- Upper rear cover of an indoor robot's base. It closes the strip between the rear covers and the top plate, round both corners.
- Datum: floor under the drive axle, on the centre line; y rearward.
- Covers below end at z 336.8. Their outside is an arc of radius 560 reaching y 350, with corners of radius 130 and sides tapering by 15°. It is crowned vertically to radius 1,100 about z 193.4.
- The top plate's upper face is at z 383; its edge lies 5.2 inside the cover's outer surface.
- Side covers' rear edges: arcs of radius 450 about y −221, z 193.4. Flat cheeks are bonded to the hatch's ends, above those covers.
- Gaps: 1.2.
- Two steel brackets face rearward: x ±125, y 292, z 364. Each holds a ring magnet that sits in a lug glued inside the cover.
- A radar at y 300, z 347 to 373 must see people through it.
- The lamp tower on the base shines UV-C straight onto the cover's upper edge, and off the room's walls onto its outside.
- 360 a year; removed by hand.

The radar rules out metal, so the hatch is ABS, vacuum-formed at this volume. Bare ABS yellows and turns brittle under the tower's UV-C, the upper edge first. So the hatch gets an opaque two-part polyurethane paint, free of metal flake and carbon for the radar's sake and about 0.05 mm thick, once the cheeks are on. It covers the outside, the edges and the top 15 mm of the inside, where the lamps shine in through the gap at the top plate, about 8 mm deep at the rear and 14 mm near the ends. The lugs' seats, which begin 9 mm down at the rear, are masked, since the lugs are glued to bare ABS. It takes about 0.05 mm off the 1.2 mm gaps.

It is one band from z 338 to 383 that wraps round both corners. A joint at the corners would need more magnets; this way two are enough, and the bend in plan makes the narrow strip stiff.

The outside carries on the surface of the covers below. Because of the crown it leans inward by about 7 mm over its height, which also helps it off the form. With a 4 mm wall, its inside stays 1.2 mm clear of the top plate's edge.

Each end is routed to an arc of 451.2 mm radius, which is the side covers' 450 mm plus the gap. The cheeks are butted against these ends with cement, so the hatch and both cheeks lift off as one piece.

CAD program (CadQuery, mm):

```python
"""Hatch. Its outside, edges and the top 15 mm of its inside, except the lugs' seats, are painted against UV-C; the paint isn't drawn."""

import math
import cadquery as cq

SKIRT_Z, TOP_Z, COVER_T = 50, 383, 4
SEAM = 1.2
TAIL_Y, TAIL_R, CORNER_R = 350, 560, 130  # the rear in plan
TAIL_SIDE, TAIL_TAPER, TAIL_CROWN_R = 291, 15, 1100
HATCH_Z = 338
CROWN_Z, SEAM_Y, SEAM_R = (SKIRT_Z + HATCH_Z - SEAM) / 2, 229, 450  # the side covers end in two arcs, widest at CROWN_Z


def crown(z):
    return (z - CROWN_Z) ** 2 / (2 * TAIL_CROWN_R)


def tail_x(y, inset):
    taper = math.radians(TAIL_TAPER)
    return (TAIL_SIDE - inset - y * math.sin(taper)) / math.cos(taper)


def tail_plan(z, inset):
    inset += crown(z)
    front, rear = tail_x(-360, inset), tail_x(400, inset)
    return (
        cq.Sketch()
        .polygon([(-front, -360), (front, -360), (rear, 400), (-rear, 400), (-front, -360)])
        .push([(0, TAIL_Y - TAIL_R)])
        .circle(TAIL_R - inset, mode="i")
        .reset()
        .vertices(">Y")
        .fillet(CORNER_R - inset)
        .reset()
    )


def tail(inset=0):
    heights = [CROWN_Z + 100 * step for step in range(-2, 3)]
    plans = [tail_plan(z, inset).moved(cq.Location(cq.Vector(0, 0, z))) for z in heights]
    return cq.Workplane("XY").placeSketch(*plans).loft()


def between_seams(grow=0):
    """What the side covers take up, seen along x."""
    return (
        cq.Workplane("YZ")
        .center(SEAM_Y - SEAM_R, CROWN_Z)
        .circle(SEAM_R + grow)
        .extrude(300, both=True)
    )


left = -300
right = 300
low = HATCH_Z
high = TOP_Z

block = cq.Workplane("XY", origin=(left, 150, low)).box(right - left, 400 - 150, high - low, centered=False)

cover = tail().intersect(block).cut(tail(COVER_T)).cut(between_seams(SEAM))

result = cover
```
